Four of these hold a 9.4 kg plug-in unit to its busway, so we need 24,000 a year. Each works behind the unit's back panel, out of the fitter's sight.

Take the screw's axis and the panel's rear face as datums. An M6 screw with a locking patch comes through the panel from the front and is tightened to about 2.5 kN. The busway's flange, 3.2 mm thick, lies against the panel; its edge is 17 mm from the screw. The two lower clamps' screws are level with each other and 60 mm apart. Tightening must swing the clamp over the flange. A fixed tab then stops it: seen from the front with the clamp pointing up, the tab's face is 10.3 mm right of the screw, 10.5 to 15.5 mm above it, and it stands 7.4 mm behind the panel. Loosened, the clamp must turn fully clear of the flange. A drag on the unit's handle can pull 200 N on one clamp.

One joggled bar, 20 mm wide and 6 mm thick, does the whole job. It is tapped M6, so the screw's patch drags it round until its side, 10 mm from the axis, meets the tab.

The heel reaches 9 mm behind the screw and bears on the panel. Its corners are 13.5 mm from the axis, so they pass inside the flange's edge at 17 mm as the clamp turns. The toe reaches 27 mm and laps the flange by 10. It is stepped back 2.6 mm for a 3.2 mm flange, and the missing 0.6 mm makes the clamp rock on its heel and grip.

The lower two clamps limit the toe's length, for both must be sure to turn clear. If the left one is loosened first, it comes to rest against the tab's far side, pointing at its neighbour. With a toe of 30 mm, the corners would swing at 31.6 mm from the axis, so the pair would need 63.2 mm between screws and has 60: the left one would stop its neighbour while that still lapped the flange. At 27 mm the corners swing at 28.8 mm, which leaves 2.4 mm between the pair.

With 2.5 kN in the screw, the flange's edge gets 2,500 x 9 / 26 = 865 N, well above the 200 N pull. Bending across the tapped hole is 865 x 17 / 84 = 175 MPa, about half of S355's yield.

A progressive die notches and joggles the strip. Drilling, tapping and zinc plating follow.

CAD program (OpenSCAD, mm):

```openscad
// Clamp. Its screw, which has a locking patch, swings it against its stop; there it rocks on its heel and squeezes the busway's flange.

$fn = 96;
eps = 0.01;

FLANGE_T = 3.2;
CLAMP_T = 6;
CLAMP_W = 20;
CLAMP_SQUEEZE = 0.6;

heel = -CLAMP_T / 2;
toe = -CLAMP_T / 2 - FLANGE_T + CLAMP_SQUEEZE;

function heading(a, b) = atan2(b.y - a.y, b.x - a.x);
function normal(h) = [-sin(h), cos(h)];

// Line at the distance d to the left of the points' path, whose corners have the radius r.
function side(points, r, d, steps = 8) =
    let (last = len(points) - 1)
    [
        points[0] + d * normal(heading(points[0], points[1])),
        for (i = [1 : last - 1])
            let (
                a = heading(points[i - 1], points[i]),
                turn = heading(points[i], points[i + 1]) - a,
                s = sign(turn),
                centre = points[i] - r * tan(abs(turn) / 2) * [cos(a), sin(a)] + s * r * normal(a)
            )
            for (k = [0 : steps])
                centre - (s * r - d) * normal(a + turn * k / steps),
        points[last] + d * normal(heading(points[last - 1], points[last]))
    ];

// Section of a strip whose middle runs through the points, bent to the inner radius r.
module bent(points, t, r) {
    left = side(points, r + t / 2, t / 2);
    right = side(points, r + t / 2, -t / 2);
    polygon(concat(left, [for (i = [len(right) - 1 : -1 : 0]) right[i]]));
}

module clamp() {
    difference() {
        rotate([90, 0, 90])
            linear_extrude(CLAMP_W, center = true)
                bent([[-9, heel], [6, heel], [15, toe], [27, toe]], CLAMP_T, CLAMP_T);  // at 27, two clamps 60 apart turn past each other
        translate([0, 0, -CLAMP_T - eps])
            cylinder(h = CLAMP_T + 2 * eps, r = 6 / 2);  // M6
    }
}

clamp();
```
